Two of these, one on each side, hold the tray of a pool robot to its shell. When the robot is lifted out full of water each carries 37 N, pulling down. A wet hand must open it without tools, and it must click shut.

Measure x from the latch's middle, y outward from the robot's centreline, z from the floor. It swings out 17° on a 4 mm pin, 113 mm long, along x at y 110, z 110.5. The shell's opening is 113 mm wide at z 64, narrowing to 94 at z 122.6, with a crowned top at 124.6. Behind it a shell wall stands at y 96.

The tray's skirt is curved: it spans y 123.4 to 126 at the middle and y 122 to 124.7 at x 29 on both sides, and ends at z 44. From x 23.3 to 34.2 on both sides its underside slopes up outward by 10°. Nothing may stand out past y 142. Sun, chlorine; 80,000 a year.

Carrying and clicking want opposite things, so I separate them. Two stiff hooks, 8.5 mm wide, take about 18 N each. They thicken from 2.75 mm at the crest toward the root, and a rib beside each turns its leg into a channel. Between them a 1.6 mm tongue, freed by two round-ended slits, is only a detent that springs out of the skirt's way.

At the skirt the hooks' path about the pin climbs outward by 10 to 12°. Their faces climb by 10°, so opening would have to raise the tray slightly, and its weight keeps them shut.

For the hand there is a pocket about 70 mm wide, 26 high and 21 deep, near the pin. The rest is a curved shell with 2.5 mm walls, 1.1 mm clear of the opening, with an eye for the pin in each side wall.

Injection-moulded ASA suits the sun and the volume. The shape draws square to its face, and only the two eyes need side pins.

The model, in CadQuery:

```python
"""Latch."""

import math
import cadquery as cq

SEAM_Z = 64  # shell on tray
SIGNS = (-1, 1)
PIN_DRAFT = 0.6
LATCH_HALF, LATCH_TOP_HALF, LATCH_TOP = 55.3, 46, 123
LATCH_Y, LATCH_CURVE, LATCH_BEVEL, LATCH_WALL, LATCH_ROUND = 134, 240, 125, 2.5, 1.5
TAB_HALF, TAB_Z, TAB_BACK = 34, 30, 126.5
SLIT_X, SLIT_TOP, SLIT_W = 23.5, 54.5, 1.2
POCKET_HALF, POCKET_Z, POCKET_FLOOR = 35, (78, 104.5), 113
PIVOT_Y = 110
PIVOT_Z = 110.5
PIN_D = 4
TONGUE_T = 1.6
HOOK_X, HOOK_Y, HOOK_T, HOOK_SLOPE = (24.5, 33), 121.5, 3, 10  # a hook's sides, crest and thickness
DETENT_Y, DETENT_T, HOOK_LEAD = 123.2, 2.5, (2.5, 1.4)  # crest and thickness of the detent on the tongue; run and fall of the lead-ins
SKIRT_Z = 44

XY = cq.Plane.named("XY")
YZ = cq.Plane.named("YZ")
ALONG_Y = cq.Plane(origin=(0, 0, 0), xDir=(-1, 0, 0), normal=(0, 1, 0))  # its y is up


def tan(degrees):
    return math.tan(math.radians(degrees))


def turned(profile, at=XY, arc=360):
    """A profile of (radius, height), revolved about the normal of a plane."""
    body = cq.Workplane("XZ").polyline(profile).close().revolve(arc, (0, 0, 0), (0, 1, 0))
    return cq.Workplane(obj=body.val().moved(cq.Location(at)))


def post(z0, z1, d, draft=1.0, at=XY):
    """A boss or a cored hole: d across at z1, growing toward its root at z0."""
    return turned([(0, z0), (d / 2 + abs(z1 - z0) * tan(draft), z0), (d / 2, z1), (0, z1)], at)


def outline(points, radius=0.0):
    """A polygon with rounded corners; a third number at a point is that corner's own radius."""
    if sum(a[0] * b[1] - a[1] * b[0] for a, b in zip(points, [*points[1:], points[0]])) < 0:
        points = points[::-1]
    face = cq.Face.makeFromWires(cq.Wire.makePolygon([cq.Vector(p[0], p[1], 0) for p in points], close=True))
    for p in points:
        r = p[2] if len(p) == 3 else radius
        if r:
            corner = min(face.Vertices(), key=lambda v: math.hypot(v.X - p[0], v.Y - p[1]))
            face = face.fillet2D(r, [corner])
    return face


def raised(face, z0, z1, draft=1.0, at=XY):
    """An outline at z0, extruded to z1 and drawing in by the draft."""
    body = cq.Solid.extrudeLinear(face, cq.Vector(0, 0, abs(z1 - z0)), draft)
    if z1 < z0:
        body = body.mirror("XY")
    return cq.Workplane(obj=body.moved(cq.Location(at) * cq.Location((0, 0, z0))))


def block(x0, x1, y0, y1, z0, z1, radius=0.0, draft=1.0):
    """A rib, pad or pocket with its root at z0, in the frame of ALONG_Y."""
    return raised(outline([(x0, y0), (x1, y0), (x1, y1), (x0, y1)], radius), z0, z1, draft, ALONG_Y)


def both_sides(points):
    """Half an outline, from the bottom to the top of its right side, and its mirror image."""
    return [*points, *[(-p[0], *p[1:]) for p in reversed(points) if p[0]]]


def latch_outline(grow=0.0, bottom=SEAM_Z + 0.6):
    """The latch's plate without its tab."""
    lean = (LATCH_HALF - LATCH_TOP_HALF) / (LATCH_TOP - SEAM_Z)
    return [(LATCH_HALF + grow + (SEAM_Z - bottom) * lean, bottom), (LATCH_TOP_HALF + grow * 0.85, LATCH_TOP - 1.5 + grow, 13 - abs(grow)),
            (0, LATCH_TOP + 0.5 + grow, 400)]


def drum(front, radius, profile):
    """A profile of (depth behind the front, z), swept a quarter turn about an upright axis behind the latch."""
    at = cq.Plane(origin=(0, front - radius, 0), xDir=(1, 1, 0), normal=(0, 0, 1))
    return turned([(radius - depth, z) for depth, z in profile], at, 90)


def latch_face(depth):
    """The latch's curved face with its bevelled top, as a solid behind it."""
    curve = drum(LATCH_Y - depth, LATCH_CURVE - depth, [(45, 20), (0, 20), (0, 135), (45, 135)])
    bevel = drum(LATCH_Y - depth * 1.45, LATCH_BEVEL,
                 [(70, 15), (-25, 15), (-25, LATCH_TOP - 33.5), (24, LATCH_TOP + 12.4), (70, LATCH_TOP + 12.4)])
    return curve.intersect(bevel)


def latch_body(depth):
    """The latch as a solid, or the room behind its walls."""
    (x0, z0), *upper = latch_outline(-depth, SEAM_Z + 0.6 + depth)
    half = [(TAB_HALF - depth, TAB_Z + depth, 5.5 - depth), (TAB_HALF - depth, z0, 5 + depth), (x0, z0, max(1, 2.2 - depth)), *upper]
    body = raised(outline(both_sides(half)), 100, LATCH_Y + 2, 0.6, ALONG_Y).intersect(latch_face(depth))
    if not depth:
        body = body.edges().filter(lambda e: min(v.Y for v in e.Vertices()) > 101).fillet(LATCH_ROUND)
    return body


def finger_pocket(grow):
    z0, z1 = POCKET_Z[0] - grow, POCKET_Z[1] + grow
    return raised(outline(both_sides([(POCKET_HALF + 1.5 + grow, z0, 12.5 + grow), (POCKET_HALF - 0.5 + grow, z1, 10 + grow)])), LATCH_Y + 1,
                  POCKET_FLOOR - grow, 3, ALONG_Y)


def behind_latch():
    """All that lies behind the latch's rim: it is shallow over the tray and deep at the pivot."""
    rim = [(90, 15), (TAB_BACK, 15), (TAB_BACK, TAB_Z + 7), (TAB_BACK - 0.8, SEAM_Z + 0.1), (116, SEAM_Z + 0.5), (113, 97),
           (PIVOT_Y - 5, PIVOT_Z - 4), (PIVOT_Y - 5, PIVOT_Z + 4), (PIVOT_Y + 3, LATCH_TOP + 1), (PIVOT_Y + 3, 140), (90, 140)]
    return raised(outline(rim), -80, 80, 0, YZ)


def latch_eyes(reach=LATCH_HALF):
    """The holes for the pin in the two side walls."""
    return [post(reach, LATCH_TOP_HALF - 4, PIN_D + 0.15, PIN_DRAFT,
                 cq.Plane(origin=(0, PIVOT_Y, PIVOT_Z), xDir=(0, 1, 0), normal=(s, 0, 0)))
            for s in SIGNS]


def hook_z(y):
    """Height of the skirt's sloping underside, where it bears on a hook."""
    return SKIRT_Z + (y - HOOK_Y) * tan(HOOK_SLOPE)


def make_latch():
    cup = finger_pocket(LATCH_WALL).intersect(latch_face(LATCH_WALL / 2))

    # thinned from behind, to spring
    tongue = block(-SLIT_X, SLIT_X, TAB_Z - 3, SLIT_TOP + 3, TAB_BACK - 1, LATCH_Y).intersect(latch_face(TONGUE_T))

    # a rib beside the slit makes each leg of the tab a channel, which carries its hook
    tip, crest = HOOK_Y - HOOK_LEAD[0], SKIRT_Z - 0.15
    hook = [(tip, crest - HOOK_T + 0.3), (LATCH_Y, crest - HOOK_T), (LATCH_Y, crest + 1), (TAB_BACK + 1, hook_z(TAB_BACK + 1) - 0.15),
            (HOOK_Y, crest), (tip, crest - HOOK_LEAD[1])]
    leg = (
        raised(outline(hook), *HOOK_X, 0, YZ)
        .intersect(block(-HOOK_X[1], -HOOK_X[0], TAB_Z, SEAM_Z, LATCH_Y, tip - 1, 0, PIN_DRAFT))
        .union(block(0.1 - HOOK_X[0] - 2.2, 0.1 - HOOK_X[0], TAB_Z + 1.5, POCKET_Z[0] - 1, LATCH_Y, TAB_BACK + 0.2, 0, PIN_DRAFT))
        .intersect(latch_face(LATCH_WALL / 2))
    )

    latch = (
        latch_body(0)
        .cut(latch_body(LATCH_WALL))
        .cut(behind_latch())
        .cut(tongue)
        .union(cup)
        .cut(finger_pocket(0))
    )
    # the mouth of the finger pocket
    mouth = max((w for f in latch.faces("%CYLINDER").vals() for w in f.innerWires()), key=lambda w: w.Center().y)
    latch = latch.newObject(mouth.Edges()).fillet(1.8)

    tip, root = DETENT_Y - HOOK_LEAD[0], LATCH_Y - 1.2
    detent = [(tip, SKIRT_Z - DETENT_T + 0.1), (root, SKIRT_Z - DETENT_T - 0.1), (root, SKIRT_Z + 0.08), (DETENT_Y, SKIRT_Z - 0.05),
              (tip, SKIRT_Z - HOOK_LEAD[1])]
    latch = (
        latch.union(raised(outline(detent), -SLIT_X + 4, SLIT_X - 4, 0, YZ))
        .union(leg)
        .union(leg.mirror("YZ"))
    )
    for s in SIGNS:  # round-ended
        latch = latch.cut(block(s * SLIT_X - SLIT_W / 2 - 0.1, s * SLIT_X + SLIT_W / 2 + 0.1, TAB_Z - 3, SLIT_TOP, LATCH_Y + 1,
                                TAB_BACK - 1, SLIT_W / 2))
    for eye in latch_eyes():
        latch = latch.cut(eye)
    return latch


result = make_latch()
```
